Background: technicians open the back of a 1U fibre enclosure to plug in trunk cables, by hand and without tools. This cover closes it.

Measured in mm from mid-width, the enclosure's front plane (y) and underside (z):
- The front cover, top at z 43.6, has a notch 387.2 wide starting at y 231.4, which widens to 391 from y 268 back. Its remaining rear edge is at y 307.
- Side walls of the base: outer faces 213.6 from centre, tops at z 41.8.
- On each wall, screw heads of 5.5 diameter stand out at y 325, z 15.05 and 28.55.
- A dimple on each wall at y 365, z 12 is 0.8 high, 4.6 wide at its foot and 3 at its top.
- The enclosure ends at y 428. Trunks enter there above z 8.2, through an opening at least 380 x 25; the upper edge takes a push-on trim that adds 1.2.
- It must not lift or rattle off.
- 4,000 a year.

The screw heads and dimples already on the walls can do all the fastening, so the cover slides on from the rear. A fork 6.0 wide in each side flange goes round the upper head and stops the cover lifting. The flange is cut away below, clear of the lower head.

Behind that, each flange ends in a spring finger 10 wide with a 4.4 hole for the dimple. The flange stands 0.2 off the wall, so the dimple lifts the finger 0.6. At 49 from its root this takes 3 x 210,000 x 1.44/49³ x 0.6 = 4.6 N, easy for a hand.

A tongue 386 wide fills the front cover's notch with 0.6 of gap, and 2.5 at each side where the notch widens. The rear lip is 7 deep and 420 wide; with trim it leaves 27 for the trunks.

The material is 1.2 mm DC01, laser cut, bent three times and powder coated. The long tongue is held only at its rear and sags a little, which I accept.

The part in FreeCAD (millimetres):

```python
"""Rear cover. Slides forward over the walls, until its forks lie round two screw heads and its fingers click over the dimples."""

import math

import FreeCAD as App
import Part
from FreeCAD import Vector

HALF, DEPTH, HEIGHT = 215, 428, 43.6
T, R = 1.2, 1.2  # sheet, inside bend radius
BEND, MID = T + R, HEIGHT / 2
SEAM_Y, TONGUE_X, COVER_END, SEAM = 232, 193, 307, 0.6
REAR_SKIRT = 24
LIP_X, LIP_H = 210, 7  # rear flanges of the base and the rear cover
CLIP_Y, CLIP_H, CLIP_Z = (358, 414), 10, 12  # tip and root, height and level of the rear cover's spring fingers
DIMPLE_D, DIMPLE_H, DIMPLE_Y = 3, 0.8, 365
TRAY_PITCH = 13.5
RAIL_SCREWS = [(y, s * TRAY_PITCH / 2) for y in (58, 265, 325) for s in (-1, 1)]  # the last two hold the rail with the covers off
ST29_HEAD = 5.5
WALL_SLOTS = [(y, MID + z) for y, z in RAIL_SCREWS[2:]]
FRONT = Vector(0, -1, 0)
DOWN = Vector(0, 0, -1)


def flange(at, inward, length, height):
    """A bend and its leg, which points down. at: the middle of the sharp outer corner; inward: toward the sheet."""
    axis = inward.cross(DOWN)
    start = at - axis * (length / 2)
    outer, inner = (BEND - r * math.sqrt(0.5) for r in (BEND, R))

    def point(u, v):
        return start + inward * u + DOWN * v

    profile = Part.Wire([
        Part.Arc(point(BEND, 0), point(outer, outer), point(0, BEND)).toShape(),
        Part.makeLine(point(0, BEND), point(0, height)),
        Part.makeLine(point(0, height), point(T, height)),
        Part.makeLine(point(T, height), point(T, BEND)),
        Part.Arc(point(T, BEND), point(inner, inner), point(BEND, T)).toShape(),
        Part.makeLine(point(BEND, T), point(BEND, 0)),
    ])
    return Part.Face(profile).extrude(axis * length)


def fillet(shape, radius, points):
    """Rounds the edges whose middles are nearest to the points."""
    edges = [min(shape.Edges, key=lambda e: e.CenterOfMass.distanceToPoint(p)) for p in points]
    return shape.makeFillet(radius, edges)


front, end = COVER_END + SEAM, DEPTH - BEND
(tip, root), (head_y, head_z) = CLIP_Y, WALL_SLOTS[-1]
low, high, hem = CLIP_Z - CLIP_H / 2, CLIP_Z + CLIP_H / 2, HEIGHT - REAR_SKIRT

outline = [
    (-TONGUE_X, SEAM_Y), (TONGUE_X, SEAM_Y), (TONGUE_X, front), (HALF - BEND, front),
    (HALF - BEND, end), (BEND - HALF, end), (BEND - HALF, front), (-TONGUE_X, front),
]
top = Part.Face(
    Part.makePolygon([Vector(x, y, HEIGHT) for x, y in outline + outline[:1]])
).extrude(DOWN * T)
top = fillet(top, 2, [Vector(x, SEAM_Y, HEIGHT - T / 2) for x in (-TONGUE_X, TONGUE_X)])

outline = [
    (front, low), (tip + 2, low), (tip, low + 2), (tip, high),
    (root, high), (root, hem), (front + 2, hem), (front, hem + 2),
]
window = Part.Face(
    Part.makePolygon([Vector(HALF, y, z) for y, z in outline + outline[:1]])
).extrude(Vector(-T, 0, 0))
window = fillet(window, 2, [Vector(HALF - T / 2, tip, high)])
window = fillet(window, 1, [Vector(HALF - T / 2, root, z) for z in (high, hem)])

fork_r = (ST29_HEAD + 0.5) / 2
below, above = head_z - fork_r, head_z + fork_r
fork = Part.Face(Part.Wire([
    Part.makeLine(Vector(HALF, front, below), Vector(HALF, head_y, below)),
    Part.Arc(
        Vector(HALF, head_y, below), Vector(HALF, head_y + fork_r, head_z), Vector(HALF, head_y, above)
    ).toShape(),
    Part.makeLine(Vector(HALF, head_y, above), Vector(HALF, front, above)),
    Part.makeLine(Vector(HALF, front, above), Vector(HALF, front, below)),
])).extrude(Vector(-T, 0, 0))

dimple = Part.makeCylinder(
    DIMPLE_D / 2 + DIMPLE_H - 0.1, T, Vector(HALF - T, DIMPLE_Y, CLIP_Z), Vector(1, 0, 0)
)

side = flange(Vector(HALF, (front + end) / 2, HEIGHT), Vector(-1, 0, 0), end - front, HEIGHT - low)
side = fillet(side, 2, [Vector(HALF - T / 2, end, low)])
side = side.cut(window).cut(fork).cut(dimple)

result = top.multiFuse([
    side,
    side.mirror(Vector(0, 0, 0), Vector(1, 0, 0)),
    flange(Vector(0, DEPTH, HEIGHT), FRONT, 2 * LIP_X, LIP_H),
]).removeSplitter()
Part.show(result)
```
